The left ear of a toy squirrel stands on the seam between the face and the back of the head, both ABS. Take the point in the seam's plane 25 mm left of the head's middle and 1.1 mm inside the head's outer face as datum. There a slot, 8.2 mm wide and 3.2 mm thick, runs into the head; its axis leans 50 degrees outward from vertical in the seam's plane, and 22 degrees back out of that plane. Inside, on the face, two ribs stand 8.4 mm apart, each with a step that faces into the head. The step's front end lies 2.6 mm below the datum along the slot's axis, and from there it rises toward the back, 36 degrees off square to that axis. The ear goes in before the back of the head closes the slot. Under the ear the head is close to a ball of 27.3 mm radius, whose centre lies 19.5 mm nearer the head's middle than the datum, 17 mm lower and 1 mm ahead. A child may lift the whole toy by the ear or pull it outward with 90 N. 100,000 are needed a year.

A plain tab would hang on cement alone, so I make it a T. The stem is 7 mm wide and 3 mm thick, and with its slanting sides it takes up 8 mm of the slot. From 2.7 mm down, two shoulders stand out 2.3 mm each and hook behind the ribs' steps. At 90 N the shoulders shear at 90 / (2 x 2.5 x 3) = 6 MPa. Cement stops rattling, and the back of the head shuts the tab in. The steps' slope also drives the tab backward, without friction by 90 x tan 36° = 65 N, and only the back of the head takes that. The shoulders' tops are square to the slot's axis, so only their front edges meet the sloping steps, and these may crush. The sum leaves out this edge load, the push backward and bending in the ribs, so the pull has to be tested, with the head screwed shut.

The ear's foot is hollowed to the head's ball shape and follows the face to about 0.3 mm. Behind the seam that hollow runs on straight, so the back of the head can slide under it. The head curves away there, which leaves a gap of about 1 mm at the ear's rear edge, in sight from behind.

It is moulded in ABS, with a slide for the root. A scoop in front gives the ear its look and thins it, and a narrow pocket in the foot cores out the thick lobe. The tab's sides follow the mould's draw.

The model, in CadQuery:

```python
"""Ear left. The origin lies 0.5 mm nearer the head's middle than the brief's datum and 3 mm ahead of it. Y is up; Z points ahead, turned 28 degrees outward."""

import cadquery as cq
from math import atan2, cos, degrees, pi, radians, sin, tan

DRAFT = 0.6
SUNK = 0.6  # the scoop's widest line lies this far ahead of SCOOP_AT
EAR = ((-9, 1, 4, -14, 6.5), (-7, 8, 14, -7, 8), (-3, 14, 18, 7, 8), (2, 20, 13, 18, 5), (5, 25, 10, 24, 3))
EAR_SCOOP = ((3.5, -0.5, 7, -1.5, 4), (-1.5, 5.5, 12, 1, 8.5), (0.5, 12, 13.5, 10, 11), (6, 18, 11, 17, 7), (8, 19.5, 10, 19.5, 5))
EAR_TUFTS = (((6, 6, 13, 5, 2), (7, 15, 16, 14, 4), (9, 22, 14, 22, 2.5)), ((9, -2, 14, -3, 2), (11, 8, 19, 7, 4), (13, 16, 17, 16, 2.5)))
EAR_AT, EAR_YAW, EAR_FRONT, SCOOP_AT = (24.5, 128, 3), 28, 0.5, 4
EAR_SEAT, EAR_LEAN, EAR_TAB = (25, 128), 50, (8, 3, 5.2)  # its tab: wide, thick, deep
EAR_HOOK = (1.8, 2.7)
EAR_BED, EAR_CORE = ((5.5, 111, 1), 27.3), ((8.6, 0.8), 2.6, 8)  # centre and radius; where, how wide, how deep
EAR_PLACE = cq.Location(EAR_AT, (0, 1, 0), EAR_YAW)  # the left one, on the head


def faired(rows, s):
    """The row at s, 0 to 1, on the cubic spline that the rows guide."""
    spans = len(rows) - 3
    k = min(max(int(s * spans), 0), spans - 1)
    t = s * spans - k
    weights = ((1 - t) ** 3, 3 * t**3 - 6 * t**2 + 4, -3 * t**3 + 3 * t**2 + 3 * t + 1, t**3)
    return [sum(w * v for w, v in zip(weights, column)) / 6 for column in zip(*rows[k:k + 4])]


def capped(rows):
    """The rows with a round end beyond the first and the last."""
    def end(row, inner):
        xa, ya, xb, yb, deep = row
        out = cq.Vector(yb - ya, xa - xb) * 0.12
        middle = cq.Vector(xa + xb, ya + yb) * 0.5
        inward = cq.Vector(inner[0] + inner[2], inner[1] + inner[3]) * 0.5
        tip = middle + out * (1 if out.dot(middle - inward) > 0 else -1)
        return (xb, yb, xa, ya, -deep), (tip.x, tip.y, tip.x, tip.y, 0)
    return (*end(rows[0], rows[1]), *rows, *end(rows[-1], rows[-2])[::-1])


def spot(rows, full, s, t, depth=1.0):
    """The point at s along the rows and at the angle t over the rung."""
    xa, ya, xb, yb, deep = faired(capped(rows), s)
    swell = 1 + full * sin(2 * t) ** 2
    return cq.Vector(xa + xb + (xa - xb) * cos(t) * swell, ya + yb + (ya - yb) * cos(t) * swell, 2 * deep * depth * sin(t) * swell) * 0.5


def stations(rows, steps=4):
    count = (len(rows) + 1) * steps
    return [k / count for k in range(1, count)]


def pole(x, y, z):
    """A wire shrunk to a point, where a loft closes: the edge at the apex of a cone."""
    cone = cq.Solid.makeCone(1, 0, 1, cq.Vector(x, y, z - 1), cq.Vector(0, 0, 1))
    side = next(face for face in cone.Faces() if face.geomType() == "CONE")
    apex = next(edge for edge in side.outerWire() if all(v.Z > z - 0.5 for v in edge.Vertices()))
    return cq.Wire.assembleEdges([apex])


def skin(rows, full):
    """Half a body, lofted through arches over its rungs; it runs a little past the parting."""
    def point(s, t):
        return spot(rows, full, s, t) - cq.Vector(0, 0, SUNK)

    angles, sections = [pi * k / 12 for k in range(13)], []
    for s in stations(rows):
        arch = [point(s, t) for t in angles]
        ways = [(point(s, t + 0.01) - point(s, t - 0.01)) * (1 / 0.02) for t in (0, pi)]
        sections.append(cq.Wire.assembleEdges([cq.Edge.makeSpline(arch, tangents=ways, parameters=angles, scale=False)]))
    first, last = (pole(point(s, 0).x, point(s, 0).y, -SUNK) for s in (0, 1))
    vault = cq.Solid.makeLoft([first, *sections, last]).Faces()[0]
    floor = cq.Face.makeFromWires(cq.Wire.assembleEdges([edge for edge in vault.Edges() if edge.Length() > 1]))
    return cq.Solid.makeSolid(cq.Shell.makeShell([vault, floor]))


def whole(rows, full, depth):
    """A body closed all round; its back has a depth of its own."""
    sections = []
    for s in stations(rows):
        ring = [spot(rows, full, s, pi * k / 10, depth if 0 <= k <= 10 else 1.0) for k in range(-5, 15)]
        sections.append(cq.Wire.assembleEdges([cq.Edge.makeSpline(ring, periodic=True, parameters=list(range(21)))]))
    first, last = (pole(spot(rows, full, s, 0).x, spot(rows, full, s, 0).y, 0) for s in (0, 1))
    return cq.Solid.makeLoft([first, *sections, last])


def ear_rim():
    """On the head's seam: X along it, and Y outward."""
    return cq.Location((*EAR_SEAT, 0), (0, 0, 1), -EAR_LEAN)


def ear_seat():
    """Its Y runs out along the ear's tab, which lies in the ear's own plane."""
    rake = degrees(atan2(sin(radians(EAR_LEAN)) * tan(radians(EAR_YAW)), 1))
    return ear_rim() * cq.Location((0, 0, 0), (1, 0, 0), -rake)


def ear_scoop():
    return skin(EAR_SCOOP, 0.08).mirror("XY").moved(cq.Location((0, 0, SCOOP_AT)))


def ear_root():
    """In the ear: Z runs from the tab to the tip."""
    return EAR_PLACE.inverse * ear_seat() * cq.Location((0, 0, 0), (1, 0, 0), -90)


def tab_front():
    """The front face of the ear's tab, which leans by the draft."""
    return cq.Plane(ear_root() * cq.Location((0, -EAR_TAB[1] / 2, 0), (1, 0, 0), 90 + 2 * DRAFT))


def ear_bed():
    """The ball that the head is like under the ear. Behind the seam it runs on straight, so that the back of the head slides under the ear."""
    centre, radius = EAR_BED
    bed = (
        cq.Workplane("XZ")
        .moveTo(0, -radius)
        .lineTo(radius, -radius)
        .lineTo(radius, 0)
        .threePointArc((radius * cos(pi / 4), radius * sin(pi / 4)), (0, radius))
        .close()
        .revolve(360, (0, 0, 0), (0, 1, 0))
    )
    return bed.val().moved(EAR_PLACE.inverse * cq.Location(centre, (0, 0, 1), 180))


def ear_core():
    """A pocket that cores out the lobe."""
    (x, y), d, deep = EAR_CORE
    return cq.Solid.makeCone(d / 2 + 0.4, d / 2, deep + 4, cq.Vector(x, y, -4), cq.Vector(0, 0, 1)).moved(ear_root())


def ear_tab():
    (wide, thick, deep), (hook, neck) = EAR_TAB, EAR_HOOK
    front = tab_front()
    draw = front.toLocalCoords(front.origin - cq.Vector(0, 0, 1))  # the tab's sides follow the mould's draw
    skew = thick * draw.x / abs(draw.z)
    stem = (wide - abs(skew)) / 2
    half = ((stem, 3), (stem, -neck), (wide / 2 + hook, -neck), (wide / 2 + hook, -deep))
    points = [*half[::-1], *[(-x, z) for x, z in half]]
    outline = cq.Workplane(front).polyline([(x - skew / 2, z) for x, z in points]).close().val()
    return cq.Solid.extrudeLinear(outline, [], cq.Vector(0, 0, -thick / abs(draw.z)))


def make_ear():
    """Its T-shaped tab is hooked and cemented into the face, and the back of the head shuts it in."""
    ear = cq.Workplane(obj=whole(EAR, 0.03, EAR_FRONT))
    for tuft in EAR_TUFTS:
        ear = ear.union(cq.Workplane(obj=whole(tuft, 0, EAR_FRONT / 2)))
    return (
        ear.cut(cq.Workplane(obj=ear_core()))
        .cut(cq.Workplane(obj=ear_bed()))
        .union(cq.Workplane(obj=ear_tab()))
        .cut(cq.Workplane(obj=ear_scoop()))
    )


result = make_ear()
```
